Between the bladed rows of a turbomolecular pump's rotor stand fixed rows, which pass gas molecules down to the next row. This note covers the two rows nearest the inlet. The rotor is already in place and cannot come off, so each row goes in from the side, as two equal pieces. That makes four per pump, 1,200 a year.

Zero is the row's underside. The rotor row below ends at -1.2 mm and the one above begins at 12.3 mm. The rotor's blades reach 182 mm diameter; those above start at 62 mm. Between rows its hub is 52 mm in diameter. It turns at 24,000 rpm, anticlockwise seen from the inlet, and its blades' upper edges lead.

Spacers of 184 mm bore clamp the rim from both sides; the lip that centres it has a bore of 187.3 mm. The clamped rim should be 0.8 mm thick. High vacuum, up to 100 °C.

At 1,200 a year a press tool pays, and it makes vanes and rims from one sheet. The rim sets its thickness at 0.8 mm. I choose 5052-H32, ductile enough to bend round a radius of its own thickness.

Each piece is half a ring, 187.2 mm outside and 55 mm inside. That leaves 0.05 mm all round in the spacer's lip and 1.5 mm to the hub. Each half stops 0.15 mm short of the centre line, so two halves never jam.

Seventeen vanes are lanced from the sheet and bent up by 45 degrees, against the slope of the rotor's blades. They span the blades above, from 62 to 182 mm diameter. Each hangs on a spoke that widens from about 1.2 mm at the root to 2.4 mm outside; only the last, beside the split, goes from 0.9 to 3.0 mm. The vanes stand 3.6 mm high at the root and 10.6 mm outside, which leaves at least 1.7 mm to the row above. Both rims stay whole, so they tie the spokes together.

CAD program (build123d, mm):

```python
"""Upper stator."""

from collections import namedtuple
from math import radians, tan
from build123d import *

Stage = namedtuple("Stage", "rows root height blades twist gap vanes angle")  # twist: the blades' slope at root and tip
UPPER = Stage(rows=2, root=62, height=16, blades=16, twist=(66, 33), gap=13.5, vanes=17, angle=45)
ROTOR_D = 182
STATOR_D, STATOR_T, STATOR_RIM, SPOKES, LANCE_PLAY, VANE_ARC, SPLIT, BEND_K = 187.2, 0.8, 3.5, (1.2, 2.4), 0.05, 178, 0.3, 0.38


def above(z):
    return Pos(0, 0, z)


def vane_window(stage):
    """The inner and outer end, as (x, width), of the window beside a spoke whose edge lies along x."""
    return [(d / 2, d / 2 * tan(radians(VANE_ARC / stage.vanes)) - spoke) for d, spoke in zip((stage.root, ROTOR_D), SPOKES)]


def spoke_angles(stage):
    return [(k + 1) * VANE_ARC / stage.vanes for k in range(stage.vanes)]


def bend_allowance(stage):
    return radians(stage.angle) * (1 + BEND_K) * STATOR_T


def stator_outline(stage):
    with BuildSketch() as outline:
        Circle(STATOR_D / 2)
        Circle(stage.root / 2 - STATOR_RIM, mode=Mode.SUBTRACT)
        split(bisect_by=Plane.ZX.offset(SPLIT / 2))
    return outline.sketch


stage = UPPER

(x0, w0), (x1, w1) = vane_window(stage)
hinge, short = Axis((0, 0, 2 * STATOR_T), (-1, 0, 0)), bend_allowance(stage)
start, end = x0 + LANCE_PLAY, x1 - LANCE_PLAY
with BuildPart() as vane:
    with BuildSketch(Plane.XZ), Locations(((start + end) / 2, STATOR_T / 2)):
        Rectangle(end - start, STATOR_T)
    revolve(axis=hinge, revolution_arc=stage.angle)
    with BuildSketch(Plane(Pos(hinge.position) * Rot(-stage.angle, 0, 0) * above(-2 * STATOR_T))):
        Polygon((start, 0), (start, short - w0), (end, short - w1), (end, 0), align=None)
    extrude(amount=STATOR_T)
spokes = [Rot(0, 0, angle) for angle in spoke_angles(stage)]
with BuildPart() as stator:
    with BuildSketch():
        add(stator_outline(stage))
        with Locations(spokes):
            Polygon((x0, 0), (x0, -w0), (x1, -w1), (x1, 0), align=None, mode=Mode.SUBTRACT)
    extrude(amount=STATOR_T)
    with Locations(spokes):
        add(vane.part)

result = stator.part
```
